A 10 mm pivot shaft in a prosthetic knee must not turn in the two cheeks that carry it, though its bearings drag on it with up to 0.5 N m; one part at each end is to stop it, and a single design should serve left and right, 1,200 a year. From the shaft's axis, a flat lies at 4.2 mm and runs from the shaft's end to 1.05 mm below the cheek's outer face, and an M1.6 screw with a 3 mm head sits at 8.7 mm radius, 12° to one side of the flat's middle on one cheek and mirrored on the other. A cap of 14 mm diameter covers the shaft's end 0.05 mm above the cheek, which will be recessed to suit that part and reaches at least 9 mm round the axis, further on the flat's side; sweat and rain get in.

The plate needs a D-shaped hole for the shaft and a fixed point outside the cap. That is a flat outline, so it is laser cut from stainless 304, which stands sweat without a coating.

It is 0.8 mm thick. It lies flush in its recess, under the cap, and bears fully on the shaft's flat. The hole has a radius of 5.1 mm and its flat lies at 4.3 mm, which gives 0.1 mm of clearance to the shaft all round.

The round body has a radius of 7.8 mm, leaving a ring 2.7 mm wide. On the flat's side it grows a nose with two 1.8 mm holes at 8.7 mm radius, 12° to each side. Only one takes a screw. Turned over, the same plate fits the other cheek, so no left and right versions are needed. Even if the screw alone held the shaft, it would see just 0.5 N m / 8.7 mm = 57 N. The metal round each hole is 1.2 mm wide.

The part in OpenSCAD (millimetres):

```openscad
// Front lock plate.

$fn = 96;

FRONT_BEARING = [10, 14, 12];
LOCK_R = 7.8;
LOCK_T = 0.8;
LOCK_NOSE = 8.7;
LOCK_NOSE_R = 2.1;
LOCK_HOLE = 1.8;
LOCK_SPREAD = 12;
SHAFT_FLAT = 0.8;  // deep; keys the shaft to its lock plates

FRONT_SHAFT_D = FRONT_BEARING[0];
SIDES = [1, -1];

module lock_outline(spread = 0) {
    hull() {
        circle(LOCK_R);
        for (s = SIDES)
            rotate(s * spread) translate([LOCK_NOSE, 0]) circle(LOCK_NOSE_R);
    }
}

d = FRONT_SHAFT_D;
spread = LOCK_SPREAD;

flat = d / 2 - SHAFT_FLAT + 0.1;

module shaft_hole() {
    difference() {
        circle(d / 2 + 0.1);
        translate([flat, -d]) square([d, 2 * d]);
    }
}

linear_extrude(LOCK_T)
    difference() {
        lock_outline(spread);
        shaft_hole();
        for (s = SIDES)
            rotate(s * spread) translate([LOCK_NOSE, 0]) circle(LOCK_HOLE / 2);
    }
```
